The track idler of a small crawler turns on two tapered roller bearings. This part keeps their inner rings apart on the axle and so sets the end play.

Requirements:
- Axle diameter 24.97 mm. The part slides on by hand.
- The hub's shoulders for the two outer rings are 81.5 mm apart. Each bearing is 16.25 mm wide overall and its inner ring is 15 mm wide; the inner rings' narrow faces point toward each other.
- The hub turns around the part, with a bore of 33 mm.
- An M12 bolt at each end of the axle clamps collars, inner rings and this part together, with up to 40 kN.
- It runs in grease behind seals.
- 50 a year.

The length follows from the bearings. Each inner ring stops 16.25 - 15 = 1.25 mm short of the hub's shoulder, so the gap between the rings is 81.5 + 2 × 1.25 = 84 mm. That length decides the end play, so both faces are turned square. A ring of just 84 mm leaves none, though: the rollers just touch, and 40 kN on the ring's 244 mm² section presses it about 0.07 mm shorter, so the bearings bind. Each bearing may also be up to 0.2 mm wider than 16.25 mm, which takes up to 0.4 mm more. So the ring is turned 85 mm long and fitted to its own hub: measure the gap between the inner rings with the rollers seated, face one end of the ring until it is that gap plus 0.15 mm long, and break that end's edges by 0.5 mm again. That leaves about 0.08 mm of end play under the full clamp load. The widest bearings need 84 + 0.4 + 0.15 = 84.55 mm, so 0.45 mm remains for the tolerances of the hub and the inner rings.

Faced to 84.15 to 84.55 mm, the ring makes a stack of 142.15 to 142.55 mm with the two 14 mm collars and the two inner rings. The cheeks of the idler's yoke stand 142 mm apart, so the yoke's designer is asked for 143 mm; the bolts draw the cheeks in.

The bore is 25.5 mm, which slides freely over the axle. The outside is 31 mm and leaves 1 mm all round to the turning hub.

The clamp load settles the material. With 0.5 mm broken off each edge, the end face runs from 26.5 to 30 mm diameter, or 155 mm². At 40 kN that is 258 MPa. S235 would yield, and a shortened spacer would let the inner rings close up and the bearings bind; C45 holds it.

It is a plain ring turned from bar. Blackening adds almost nothing to the length, and the grease does the rest, also on the end that is faced bright.

CAD program (OpenSCAD, mm):

```openscad
// Bearing spacer.

$fn = 96;

FRAME_HALF = 70;
AXLE_D = 25;
CONE_W = 15;
COLLAR_W = 14;
SPACER_D = 31;
YOKE_HALF = FRAME_HALF + 1;
SPACER_HALF = YOKE_HALF - COLLAR_W - CONE_W;
FACING = 1;  // extra length at one end, to face off when the ring is fitted to its hub

// A ring about z with its four edges broken.
module ring(bore, d, start, end, edge = 0.5) {
    a = bore / 2;
    b = d / 2;
    rotate_extrude()
        polygon([
            [a + edge, start], [b - edge, start],
            [b, start + edge], [b, end - edge],
            [b - edge, end], [a + edge, end],
            [a, end - edge], [a, start + edge]
        ]);
}

// its length sets the bearings' end play: face it to the measured gap plus 0.15
ring(AXLE_D + 0.5, SPACER_D, -SPACER_HALF, SPACER_HALF + FACING);
```
